Each end of a servo motor's stator stack needs a piece that keeps the winding off the steel. The same piece serves both ends. Heights count from the stack's end face, radii from the axis.
- Stack: bore 74; twelve teeth 13 wide; slot floors at radius 54.5. In the last 2.5 mm the slots are 0.95 wider all round.
- Slot liners, 0.25 thick, stand 0.5 out of the slots.
- Coils: 1 mm wire round each tooth, between radii 39.8 and 54.1, wound under tension. The wire's centre line bends at 1.5, and its underside crosses the tooth 1.6 up. The third and top layer's centre line crosses 4.1 up.
- A ring-shaped circuit board, 112.6 outside and 78 inside, rests 6.5 up.
- Three leads run out from under the board, spread over 18, in a direction 7.3° from a tooth's centre line.

Creepage from wire to steel: at least 2.5 mm at 220 V. Winding at up to 130 °C, potted later. Outside diameter at most 115. Quantity: 60,000 a year.

Twelve thin skirts, tabs and crowns in one piece call for injection moulding. PBT with 30 % glass stays stiff under the wire's tension, insulates, and comes in a V0 grade.

A 1.2 mm plate covers the teeth and the yoke's inner part. From it a skirt 0.85 thick reaches 2.4 mm into each widened slot, with 0.1 of play, and the liner runs inside it. Current creeping from wire to steel must pass the liner's edge and come back down: 0.25 + 0.5 + 2.4 = 3.15 mm.

On each tooth a crown rises to 1.6 mm with slanted flanks, so the wire bends over plastic and not over the steel's edge. Under the wire, the plate's own edge along each slot is rounded to 0.3 and runs into the crown's flank. A square edge would clear the inside of the wire's bend, at radius 1.0, by only 0.04, and wire pulled taut would bear on a sharp corner. The rounded one clears it by 0.16, and wire pulled tighter still lies on a radius. A tab at radius 37.7, 4.5 high, keeps the turns out of the bore. Outside them a wall at radius 55 stands 6.5 high and carries the board. It has a 20 mm gap for the leads.

The mould parts at the stack's face: skirts in one half, wall and tabs in the other, with no slides.

The part in CadQuery (millimetres):

```python
"""End insulator."""

import math
import cadquery as cq

FLANGE = 130
TEETH, STATOR_BORE, TOOTH_W = 12, 74, 13
SLOT_MOUTH, SHOE_TIP, SHOE_ROOT, SLOT_FLOOR, SLOT_R = 3, 38.2, 39.8, 54.5, 0.6  # from the axis, along the slot
SKIRT_T = 0.85
SKIRT_L = 2.4
LINER_T = 0.25
INSULATOR_D, INSULATOR_T, CROWN_H = 114, 1.2, 1.6
EDGE_R = 0.3  # of the plate's edges under the wire
WALL_R, WALL_T, WALL_H, WALL_GAP = 55, 1.6, 6.5, 20
TAB_R, TAB_T, TAB_W, TAB_H = 37.7, 1.4, 12, 4.5
WIRE_D = 1
WIRE_BEND = 1.5
COIL_R = 53.6
COIL_HALF_W = TOOTH_W / 2 + LINER_T + WIRE_D / 2
STATOR_TURN = -math.degrees(math.atan2(COIL_HALF_W, COIL_R))  # sets the direction of the wall's gap, 7.3 degrees from a tooth's centre line


def mirrored(half):
    """An outline from its half at y > 0."""
    return [*half, *[(x, -y, *rest) for x, y, *rest in reversed(half)]]


def outline(points, plane="XY", offset=0):
    """A closed wire through corners (x, y), or (x, y, radius); the first corner is sharp."""
    wire = cq.Workplane(plane).workplane(offset=offset).moveTo(*points[0])
    for before, (x, y, *radius), after in zip(points, points[1:], [*points[2:], points[0]]):
        if radius:
            corner = cq.Vector(x, y)
            come = (corner - cq.Vector(*before[:2])).normalized()
            go = (cq.Vector(*after[:2]) - corner).normalized()
            back = radius[0] * math.tan(come.getAngle(go) / 2)
            start, end = corner - come * back, corner + go * back
            wire = wire.lineTo(start.x, start.y).tangentArcPoint((end.x, end.y), relative=False)
        else:
            wire = wire.lineTo(x, y)
    return wire.close()


def around(piece, start=0):
    """Copies of a piece about the axis, one per tooth."""
    return cq.Workplane("XY").polarArray(0, start, 360, TEETH).eachpoint(lambda loc: piece.val().moved(loc))


def slot_side(along, wider=0):
    """Half the slot's width at that distance from the axis."""
    half = math.pi / TEETH
    return along * math.tan(half) - (TOOTH_W / 2 - wider) / math.cos(half)


SHOE_SLOPE = (slot_side(SHOE_ROOT) - SLOT_MOUTH / 2) / (SHOE_ROOT - SHOE_TIP)


def slot(wider=0):
    """Corners of a slot, each of its walls moved out by wider."""
    mouth, floor, side_slope = SLOT_MOUTH / 2 + wider, SLOT_FLOOR + wider, math.tan(math.pi / TEETH)
    tip = SHOE_TIP + wider * (1 - math.hypot(1, SHOE_SLOPE)) / SHOE_SLOPE
    root = tip + (slot_side(tip, wider) - mouth) / (SHOE_SLOPE - side_slope)
    return mirrored([(STATOR_BORE / 2 - 2, mouth), (tip, mouth, 0.3), (root, slot_side(root, wider), SLOT_R + wider),
                     (floor, slot_side(floor, wider), SLOT_R + wider)])


def toothed(d, bore, height, wider=0):
    ring = cq.Workplane("XY").circle(d / 2).circle(bore / 2).extrude(height)
    return ring.cut(around(outline(slot(wider)).extrude(height)))


def make_end_insulator():
    wall, bore = WALL_R + WALL_T, STATOR_BORE + 0.8
    insulator = (
        outline([(WALL_R, 0), (wall, 0), (wall - 0.15, WALL_H), (WALL_R + 0.15, WALL_H)], "XZ")
        .revolve(360, (0, 0, 0), (0, 1, 0))
    )
    gap = (
        outline([(-WALL_GAP / 2, INSULATOR_T), (WALL_GAP / 2, INSULATOR_T),
                 (WALL_GAP / 2 + 0.3, WALL_H), (-WALL_GAP / 2 - 0.3, WALL_H)], "YZ")
        .extrude(INSULATOR_D)
        .rotate((0, 0, 0), (0, 0, 1), 90 - STATOR_TURN)
    )
    insulator = insulator.cut(gap).union(toothed(INSULATOR_D, bore, INSULATOR_T))
    # a skirt in each slot
    skirts = toothed(INSULATOR_D, bore, -SKIRT_L).cut(toothed(FLANGE, STATOR_BORE, -SKIRT_L, SKIRT_T))
    insulator = insulator.union(skirts)
    # on each tooth: a crown that the wire bends over, and a tab that keeps it out of the bore
    foot, top = TOOTH_W / 2 - 0.2, COIL_HALF_W - WIRE_BEND - 0.1
    # first the plate's edges under the wire are rounded, to run into the crown's flanks
    edge = [(-TOOTH_W / 2 - 0.05, INSULATOR_T / 2), (0.05 - TOOTH_W / 2, INSULATOR_T - 0.1, EDGE_R), (-foot, INSULATOR_T), (-top, CROWN_H)]
    over = [*edge, *[(-y, *rest) for y, *rest in reversed(edge)], (TOOTH_W / 2 + 0.05, TAB_H), (-TOOTH_W / 2 - 0.05, TAB_H)]
    wire_room = outline(over, "YZ", SHOE_ROOT).extrude(COIL_R + WIRE_D / 2 - SHOE_ROOT)
    insulator = insulator.cut(around(wire_room, 180 / TEETH))
    crown = (
        outline([(-foot, INSULATOR_T), (foot, INSULATOR_T), (top, CROWN_H), (-top, CROWN_H)], "YZ", TAB_R + 1)
        .extrude(COIL_R + WIRE_D / 2 - TAB_R - 1)
    )
    insulator = insulator.union(around(crown, 180 / TEETH))
    tabs = (
        cq.Workplane("XY")
        .workplane(offset=INSULATOR_T)
        .polarArray(TAB_R + TAB_T / 2, 180 / TEETH, 360, TEETH)
        .rect(TAB_T, TAB_W)
        .extrude(TAB_H - INSULATOR_T, taper=1.5)
    )
    return insulator.union(tabs)


result = make_end_insulator()
```
